A line clamp on an outdoor bushing grips a bare wire of 6 to 13 mm by drawing it sideways into the clamp body. We need the piece that holds the wire and does the pulling.

Measure from the body's front face, where the nut's washers bear, toward the wire. A 10.5 mm hole runs through the body. It opens into a pocket whose mouth is at 21.5 mm, 13 mm wide along the wire, 23.5 mm high and 15 mm deep, with 3° draft. The wire's bed, on both sides of the pocket, has its floor at 19 mm.

In front of the face sit a washer, a spring washer and an M10 nut, 12.6 mm in all. When tight, the nut pulls about 4 kN. The wire must go in with the nut still on. Weather, and wire of copper or aluminium. 20,000 pieces a year.

The eye's bore is 14.5 mm, which passes the 13 mm wire. With its near edge level with the bed's floor, the whole bore is open. Drawn in by 9.3 mm it leaves 5.2 mm, so a 6 mm wire is still gripped.

I make the eye flat, 10 mm thick, so that it enters the 13 mm pocket and cannot spin while the nut is turned. It is 22.5 mm across. The sides are 4 mm wide and share the 4 kN at under 60 MPa of direct pull. The crown, where the wire bears and bends it, is 7 mm thick.

The M10 shank ends 41 mm from the eye's centre, about 2 mm past the nut when the eye is fully out. Its 25 mm of thread lets the nut follow the whole travel.

Hot-forged brass suits the flat, drafted eye with its rounded edges. The shank is turned and threaded, and the piece is tinned for contact with either wire.

CAD program (OpenSCAD, mm):

```openscad
// Eyebolt. The origin is the eye's centre, and z runs along the shank toward the nut, against the brief's direction.
// With the eye fully out, the origin lies 26.25 mm from the body's front face.

$fn = 96;

BOLT_D = 10;
FORGE_DRAFT = 3;
EYE_D = 22.5;
EYE_BORE = 14.5;
EYE_CROWN = 3;
EYE_LENGTH = 41;
EYE_FILLET = 1.5;

r = BOLT_D / 2;
eps = 0.01;
steps = 16;

// Half section of a drafted wall, as [radius, height], widest or narrowest at mid height.
// side = 1 for an outer wall, -1 for a bore; its ends are rounded into the flat faces.
function wall(radius, side) =
    let (
        h = r - EYE_FILLET,
        c = radius - side * (h * tan(FORGE_DRAFT) + EYE_FILLET / cos(FORGE_DRAFT)),
        upper = [for (i = [0:steps])
            let (a = FORGE_DRAFT + (90 - FORGE_DRAFT) * i / steps)
            [c + side * EYE_FILLET * cos(a), h + EYE_FILLET * sin(a)]]
    )
    concat(
        [for (i = [steps:-1:0]) [upper[i][0], -upper[i][1]]],
        [[radius, 0]],
        upper
    );

// A solid of revolution about z, from the corners [r, z] of its half section.
module turned(corners) {
    rotate_extrude() polygon(corners);
}

// The ring of the eyebolt, about x, with draft from its middle; it is thicker at the crown, where the wire bears.
module make_eye() {
    outer = wall(EYE_D / 2, 1);
    bore = wall(EYE_BORE / 2, -1);
    mouth = bore[0][0];

    difference() {
        hull()
            for (z = [0, -EYE_CROWN])
                translate([0, 0, z])
                    rotate([0, 90, 0])
                        turned(concat([[0, -r]], outer, [[0, r]]));
        rotate([0, 90, 0])
            turned(concat(
                [[0, -r - eps], [mouth, -r - eps]],
                bore,
                [[mouth, r + eps], [0, r + eps]]
            ));
    }
}

union() {
    make_eye();
    turned([
        [0, EYE_BORE / 2 + 1],
        [r - 1, EYE_BORE / 2 + 1],
        [r, EYE_D / 2],
        [r, EYE_LENGTH - 1],
        [r - 1, EYE_LENGTH],
        [0, EYE_LENGTH]
    ]);
}
```
